If a robot's elbow overruns its range, a steel pin of 10 mm diameter runs along an arc groove toward a flat end wall. Something must stand between pin and wall and take the blow once.

- The pin travels at 48 mm radius from the joint's axis.
- The groove is 11 mm wide and 10.5 mm deep.
- At first contact, 15 mm separates the pin's surface from the wall.
- The drive's peak torque of 155 N m may push against it at any time and must not make it give way.
- An overrun at full speed and load brings 41 J. The force must stay under 10 kN, to spare the castings.
- It is replaced after such an overrun.
- One at each end of the groove, 600 a year.

Peak torque gives 155 / 0.048 = 3.2 kN, which has to be borne without folding. The overrun needs a nearly constant force over a few millimetres. Rubber in this room would bottom out, and a spring would throw the arm back. A metal cup that folds does neither.

I turn it from 6061-T6 bar, 9 mm across and 15 long, and hollow it to 6.5 mm over 12 mm with a flat-bottomed drill. The wall's section is 30.4 mm². At 3.2 kN it carries 106 MPa. At a yield of about 276 MPa it starts to fold near 8.4 kN, between the two limits. Then 41 J take 41 / 8.4 = 4.9 mm of the 12.

The closed end, 3 mm thick, faces the pin and spreads its line contact into the wall; a hard push may print a shallow line in it. The open rim stands on the flat end of the groove. The folding force depends on the bar's real strength, so a batch should be crushed as a test.

The model, in build123d:

```python
"""J3 buffer."""

import math
from collections import namedtuple
from build123d import *

LEAD_IN = 0.5
PITCH = {2: 0.4, 2.5: 0.45, 3: 0.5, 4: 0.7, 5: 0.8, 6: 1, 8: 1.25, 16: 1.5}
CLEAR = {2: 2.4, 2.5: 2.9, 3: 3.4, 4: 4.5, 5: 5.5, 6: 6.6, 10: 11}
Holes = namedtuple("Holes", "way level spots d depth kind", defaults=["drill"])
Flat = namedtuple("Flat", "way level box height corner", defaults=[1])
Slots = namedtuple("Slots", "way level spots length width depth turn", defaults=[0])
Turned = namedtuple("Turned", "outline cuts square", defaults=[(), 0])  # a lathe piece about z, with what is milled afterwards
CENTRE = [(0, 0)]
CRUSH_D = 9
CRUSH_BORE = 6.5
CRUSH_L = 15
CRUSH_HEAD = 3
AXES = {"X": Plane.YZ, "Y": Plane.ZX, "Z": Plane.XY}


def mouth(way, level, spot):
    """The plane at a spot of a machined face, with z out of the metal."""
    plane, sign = (way, 1) if isinstance(way, Plane) else (AXES[way[1]], int(way[0] + "1"))
    return Plane(plane.from_local_coords((*spot, level)), plane.x_dir, plane.z_dir * sign)


def revolved(outline):
    """A solid about z from points (r, z); a third number is the radius of the arc that leads to that point."""
    with BuildPart() as solid:
        with BuildSketch(Plane.XZ):
            with BuildLine():
                for a, b in zip(outline, outline[1:] + outline[:1]):
                    RadiusArc(a[:2], b[:2], -b[2]) if len(b) > 2 else Line(a[:2], b)
            make_face()
        revolve(axis=Axis.Z)
    return solid.part


def stepped(start, outside, inside=(), edge=LEAD_IN):
    """The outline of a turned piece from steps (diameter, z at which it ends), with its outer corners chamfered."""
    def run(steps):
        points, z = [], start
        for d, end in steps:
            points += [(d / 2, z), (d / 2, end)]
            z = end
        return points

    corners, outline = run(outside) + run(inside or [(0, outside[-1][1])])[::-1], []
    for before, p, after in zip(corners[-1:] + corners[:-1], corners, corners[1:] + corners[:1]):
        come, go = Vector(p) - Vector(before), Vector(after) - Vector(p)
        short = min(come.length, go.length)
        size = 0 if come.cross(go).Z < 0 or p[0] == 0 or short < 0.45 else edge if short > 1.4 else min(edge, 0.3)
        outline += [(q.X, q.Y) for q in (Vector(p) - come.normalized() * size, Vector(p) + go.normalized() * size)] if size else [p]
    return outline


def hole_outline(h):
    r, point = h.d / 2, math.tan(math.radians(20))
    if h.kind == "tap":
        core, deep = r - PITCH[h.d] / 2, h.depth + 2.5 * PITCH[h.d]
        return [(0, -deep - core * point), (core, -deep), (core, -h.depth), (r, -h.depth), (r, 0), (0, 0)]
    if h.kind == "sunk":  # ISO 10642
        return [(0, -h.depth), (CLEAR[h.d] / 2, -h.depth), (CLEAR[h.d] / 2, CLEAR[h.d] / 2 - 2.24 * r), (2.24 * r, 0), (0, 0)]
    if h.kind in ("seat", "ream"):
        floor = [(0, -h.depth - 1 - (r - 0.1) * point), (r - 0.1, -h.depth - 1), (r - 0.1, -h.depth)] if h.kind == "ream" else [(0, -h.depth)]
        return [*floor, (r, -h.depth), (r, -LEAD_IN), (r + LEAD_IN, 0), (0, 0)]
    return [(0, -h.depth), (r, -h.depth), (r, 0), (0, 0)]


def machine(features):
    """Cuts flats, slots and holes from the piece that is being built."""
    for f in features:
        if isinstance(f, Flat):
            u0, v0, u1, v1 = f.box
            with BuildSketch(mouth(f.way, f.level, ((u0 + u1) / 2, (v0 + v1) / 2))) as area:
                RectangleRounded(u1 - u0, v1 - v0, f.corner)
            extrude(area.sketch, f.height, mode=Mode.SUBTRACT)
        elif isinstance(f, Slots):
            with BuildSketch(*(mouth(f.way, f.level, spot) for spot in f.spots)) as area:
                SlotOverall(f.length, f.width, rotation=f.turn)
            extrude(area.sketch, -f.depth, mode=Mode.SUBTRACT)
        else:
            cutter = revolved(hole_outline(f))
            add([mouth(f.way, f.level, spot).location * cutter for spot in f.spots], mode=Mode.SUBTRACT)


WIDE = 600
J3_BUFFER = Turned(stepped(0, [(CRUSH_D, CRUSH_L)], edge=0.2), [Holes("+Z", CRUSH_L, CENTRE, CRUSH_BORE, CRUSH_L - CRUSH_HEAD, "pocket")])


def point(frame, local=(0, 0, 0)):
    return (frame * Pos(local)).position


def run(body, frame, *corners):
    return [(body, point(frame, corner)) for corner in corners]


shape = J3_BUFFER

with BuildPart() as piece:
    add(revolved(shape.outline))
    if shape.square:
        Box(shape.square, shape.square, WIDE, mode=Mode.INTERSECT)
    machine(shape.cuts)

result = piece.part
```
